Each of the four M5 screws that close a busbar joint passes a small piece, 120,000 a year in all. It holds the joint's cover, 1.2 mm thick with a 7 mm hole, exactly 3.5 mm above a riveted steel rim with a flat about 8.8 mm across, and passes the screw's 3.5 kN and earth current from one to the other. Between them lies a 2 mm plastic flange with a 10.4 mm hole, its underside 1.5 mm above the rim; it must stay on the cover when the cover is lifted off, but take none of the clamping force. The screw is threaded only over its last 6 mm, above which its shank is 3.8 mm thick. Tightened, it must turn and slide freely here; undone, it must stay captive, with its tip drawn inside.

The shape is a short stepped bush, cold-formed from C10C wire, tapped M5 and zinc-plated.

Its spigot, 7.1 mm across and knurled, presses into the cover's 7 mm hole. It is 1.1 mm long, 0.1 less than the sheet, so the screw's washer bears on the cover and not on the spigot. The body, 10 mm across and 2.1 mm long, passes through the plastic flange.

The foot is 11.5 mm across, larger than the flange's hole, so the flange cannot drop off the cover. At 1.4 mm high it stays 0.1 mm short of the plastic, which therefore carries no clamping force and cannot creep the joint loose. Foot and body together make the 3.5 mm.

The cover rests on the ring between 7 and 10 mm, 40 mm²: 3500 N gives 87 MPa.

The thread runs right through. The screw's thin shank slides in it, and its threaded tip has to be wound back into it, where it stays.

The model, in CadQuery:

```python
"""Spacer. Holds the cover 3.5 mm above the rim, on which its foot stands at z = 0. Its knurled spigot grips the cover,
its foot keeps the plastic flange from dropping off, and its thread keeps the screw.
GASKET_SET and RIM are the heights of the flange's underside and of the rim above the casing's sheet."""

import cadquery as cq

RIM = 0.6
WALL = 2
JOINT_T = 1.2
GASKET_SET = 2.1
SCREW_D = 5
SPACER_FOOT, SPACER_D, SPIGOT_HOLE = 11.5, 10, 7
SPACER = [(SPACER_FOOT, GASKET_SET - RIM - 0.1), (SPACER_D, WALL + 0.1), (SPIGOT_HOLE + 0.1, JOINT_T - 0.1)]  # steps: across, long
bore = SCREW_D
z = 0

bush = cq.Workplane("XY")
for d, length in SPACER:
    bush = bush.union(cq.Workplane("XY", origin=(0, 0, z)).circle(d / 2).extrude(length))
    z += length

result = bush.cut(cq.Workplane("XY").circle(bore / 2).extrude(z))
```
